One edge of a sliding shutter is carried by an air cylinder. The other edge runs free, and this part has to keep it close to the guard's pane.

- Pane: clear polycarbonate, with an opening for the shutter to cover. Heights count from the table.
- Shutter: 2 mm aluminium sheet, parallel to the pane and 3 mm off its face. Its free edge lies 15 mm beyond the opening's edge. Shut, this edge reaches from 42 to 420 mm; it rises by 400 mm.
- At least 350 mm of the edge must stay guided when the shutter is up.
- Nothing may stand in the opening.
- A sill below ends at 40 mm, and a roof rail above starts at 970 mm.
- The pane may not be drilled here.
- Workshop air, with swings of 20 °C.
- Needed: 40 a year.

With no holes allowed, the guide is glued to the pane, and that decides the material. Over this length an aluminium guide would shift against polycarbonate by about 758 mm x 44 x 10⁻⁶ x 20 = 0.7 mm at each swing, and work at the glue. A polycarbonate guide moves with the pane.

It is a channel 8 mm wide and 15 mm deep with 2 mm walls, sawn from stock section, since 40 a year would not pay for an extrusion die. One flank gives a glue face 15 mm wide. The groove is 4 mm wide, so the 2 mm sheet has 1 mm at each side. The sheet reaches 12 mm into it and stays 1 mm off its floor. The channel's mouth ends 3 mm before the opening.

It runs from 42 mm, just over the sill, to 800 mm. When the shutter is up, its edge starts at 442 mm, so 358 mm of it is still held.

The model, in CadQuery:

```python
"""Shutter guide."""

import cadquery as cq

PROFILE = 40
SHUTTER_GAP = 2
CHANNEL_W, CHANNEL_LEG, CHANNEL_WALL, CHANNEL_Z = 8, 15, 2, (PROFILE + SHUTTER_GAP, 800)

result = (
    cq.Workplane("XY", origin=(0, 0, CHANNEL_Z[0]))
    .moveTo(-CHANNEL_W / 2, 0)
    .lineTo(CHANNEL_W / 2, 0)
    .lineTo(CHANNEL_W / 2, CHANNEL_LEG)
    .lineTo(CHANNEL_W / 2 - CHANNEL_WALL, CHANNEL_LEG)
    .lineTo(CHANNEL_W / 2 - CHANNEL_WALL, CHANNEL_WALL)
    .lineTo(-CHANNEL_W / 2 + CHANNEL_WALL, CHANNEL_WALL)
    .lineTo(-CHANNEL_W / 2 + CHANNEL_WALL, CHANNEL_LEG)
    .lineTo(-CHANNEL_W / 2, CHANNEL_LEG)
    .close()
    .extrude(CHANNEL_Z[1] - CHANNEL_Z[0])
)
```
